- Holds the upper end of a servo's gear pin in a plastic cover and spreads its load.
- Datum: the bush's lower face, on the pin's axis.
- Pin: hardened, 2.5 mm, enters from below to a depth of 2.6 mm. It does not turn.
- Cover: glass-filled nylon boss, 8.4 mm across, that must keep a 1.2 mm wall. Its mouth is at z = 0.2, with a 0.3 mm lead-in, and its floor at z = 2.9.
- A gear turns 0.15 mm below the datum and may touch the bush.
- Side load at stall about 420 N; pressure on the nylon is to stay under 40 MPa.
- The pin must slip in blind as the cover is lowered.
- Greased. 60,000 yearly.

A bare 2.5 mm pin would press on the nylon with 420 / (2.5 x 2.1) = 80 MPa. The boss allows a 6 mm seat inside its 1.2 mm wall. Between the chamfers the bush bears on 2.25 mm of it, and that brings the pressure to 420 / (6 x 2.25) = 31 MPa.

Brass turns quickly from bar and takes a knurl. The knurl measures 6.06 mm over its crests, so it bites into the 6 mm seat and needs no glue. The bush is 2.9 mm long, reaches the seat's floor and stands 0.2 mm proud of the boss. The gear therefore touches brass and not the moulding.

The bore is 2.51 mm, a close slip on the pin, since any play here moves the gear's axis. A countersink widens its mouth to 2.9 mm and catches the pin as the cover comes down. Both outer edges have 0.15 mm chamfers to start the press.

The part in build123d (millimetres):

```python
"""Centre bush, drawn upside down: the datum face, where the pin enters, is on top at z = 2.9, and z = 0 meets the seat's floor."""

from typing import NamedTuple
from build123d import *

class Bush(NamedTuple):
    """A brass bush for a gear pin; knurl is the diameter over its crests, seat the bore that grips it."""

    bore: float
    seat: float
    knurl: float
    length: float


CENTRE_BUSH = Bush(2.51, 6, 6.06, 2.9)
LEAD_IN = 0.3
RELIEF_H = 0.2
STANDING = (Align.CENTER, Align.CENTER, Align.MIN)
size = CENTRE_BUSH

with BuildPart() as part:
    Cylinder(size.knurl / 2, size.length, align=STANDING)
    chamfer(part.edges().filter_by(GeomType.CIRCLE), LEAD_IN / 2)
    with Locations((0, 0, size.length)):
        CounterSinkHole(size.bore / 2, size.bore / 2 + RELIEF_H, counter_sink_angle=90)

result = part.part
```
